We need the piece that holds the aerator insert in a basin spout, 20,000 a year. Depths run outward from the flat rubber seat inside the spout's outlet.

- Spout: M24x1 female thread from 1.5 to 6 mm, then a clear 24.5 mm bore to the spout's skin at about 10 mm.
- Insert: 18 mm body with a 20.8 mm flange, 4.5 mm thick, at its inner end. The body runs 9 mm beyond the flange and should show slightly.
- Washer: 21 mm outside, 3 mm thick, between flange and seat. It wants 15 to 20% squeeze.

The owner unscrews it with an ordinary spanner to clean the insert. It is in plain view and carries drinking water at up to 70 °C, so NSF 372 applies. Pressure acts only while water runs.

The squeeze sets the main step. Flange and washer add up to 7.5 mm, so the shoulder under the flange sits 7 mm from the seat and presses the washer by 0.5 mm, or 17%. Below the shoulder the bore is 18.2 mm for the insert's body; above it, 21 mm for flange and washer.

The sleeve is 12 mm long, from 2 to 14 mm, so the insert stands 2 mm proud. Only the inner 4.5 mm is threaded. There the wall under the thread's root is 0.9 mm, so the seat bore can't grow much.

Two flats, 22 mm across and 4 mm high, lie outside the spout's skin where a spanner reaches them.

I turn it from brass tube, mill the flats, then polish and nickel plate it. The brass is CW617N, which cuts thin threads cleanly but contains lead. It misses NSF 372 and must become CW724R before sale.

The part in CadQuery (millimetres):

```python
"""Aerator sleeve. z = 0 is its outer end, 14 mm from the spout's rubber seat; z runs inward, toward the seat."""

import cadquery as cq

AERATOR_THREAD = (24, 1)
FLATS_AF, FLATS_H = 22, 4
SLEEVE_H = 12
SLEEVE_BORE = 18.2
SLEEVE_SEAT_D = 21
SLEEVE_SEAT = 7

d = AERATOR_THREAD[0]
sleeve = (
    cq.Workplane("XY")
    .circle(d / 2)
    .extrude(SLEEVE_H)
    .faces("<Z").edges().chamfer(0.3)
    .faces(">Z").edges().chamfer(0.6)
    .faces(">Z").workplane(origin=(0, 0, 0))
    .cboreHole(SLEEVE_BORE, SLEEVE_SEAT_D, SLEEVE_H - SLEEVE_SEAT)
)

flats = (
    cq.Workplane("XY")
    .rarray(FLATS_AF + 4, 1, 2, 1)
    .rect(4, d)
    .extrude(FLATS_H)
)

result = sleeve.cut(flats)
```
